- Fixed end of a parallel linkage that raises and lowers a cleaning tool under a floor scrubber.
- Datum: the flat underside of a 6 mm steel tray, and the upright plane through both link pins.
- It holds two 8 mm pins, 38 and 88 mm below the tray. The links between its sides are 70 mm wide over their bushes and need a little play.
- The tray has four 6.6 mm holes at ±18 mm from the centre line, 3 mm ahead of the pin plane and 17 mm behind it. Screws go in from above, and nobody can hold a nut below.
- Worst load: the tool catches an edge while the wheels pull at their peak. The lower pin is drawn back with 1,000 N and the upper one pushed forward with 370 N.
- Water and detergent from below.
- 3,000 a year, two per machine.

Two pins held at both ends call for a channel, open downward. I laser cut 6 mm S235, form it in a channel die and drill the pin holes afterwards, so that they line up across both sides. Then it is powder coated.

The sides stand 70.6 mm apart, which gives the links 0.6 mm of play. The web is tapped M6, and 6 mm gives six turns without a nut.

The sides are 26 mm wide at the lower pin and widen to 38 mm at the tray, all toward the rear. The load presses the web's rear edge against the tray, so this edge sits 29 mm behind the front screws. The moment of 74 N m then puts about 1,160 N on each front screw.

Under the web each side sees 35 N m over 1,444 mm³, or 24 MPa.

The part in CadQuery (millimetres):

```python
"""Link hanger. Its pins lie on y = 0, and y points to the rear. z counts up from the floor; the tray's underside lies at z = 198."""

import cadquery as cq

SIDES = (1, -1)  # left, right
TRAY_TOP = 204
TRAY_SHEET = 6
TRAY_UNDER = TRAY_TOP - TRAY_SHEET
LINK_GAP = 50
HANGER_Z, HANGER_IN = 110, 35.3  # the lower pin's height; half the gap between the sides
YOKE_SHEET = 6

# side outline in (y, z), with rounded lower corners
side = (
    cq.Sketch()
    .polygon([
        (-12, TRAY_UNDER),
        (-12, HANGER_Z - 12),
        (12, HANGER_Z - 12),
        (26, 175),
        (26, TRAY_UNDER),
        (-12, TRAY_UNDER),
    ])
    .vertices("<Y")
    .fillet(11)
)

# space between the sides, with the inner radius of the folds
gap = (
    cq.Workplane("XY", origin=(0, 0, HANGER_Z - 20))
    .box(2 * HANGER_IN, 100, TRAY_UNDER - YOKE_SHEET - (HANGER_Z - 20), centered=(True, True, False))
    .edges("|Y and >Z")
    .fillet(YOKE_SHEET)
)

pins = (
    cq.Workplane("YZ")
    .pushPoints([(0, HANGER_Z + k * LINK_GAP) for k in (0, 1)])
    .circle(8.2 / 2)
    .extrude(50, both=True)
)

screws = (
    cq.Workplane("XY", origin=(0, 0, 190))
    .pushPoints([(s * 18, k) for s in SIDES for k in (-3, 17)])
    .circle(6 / 2)
    .extrude(20)
)

result = (
    cq.Workplane("YZ")
    .placeSketch(side)
    .extrude(HANGER_IN + YOKE_SHEET, both=True)
    .edges("|Y and >Z")
    .fillet(2 * YOKE_SHEET)
    .cut(gap)
    .cut(pins)
    .cut(screws)
)
```
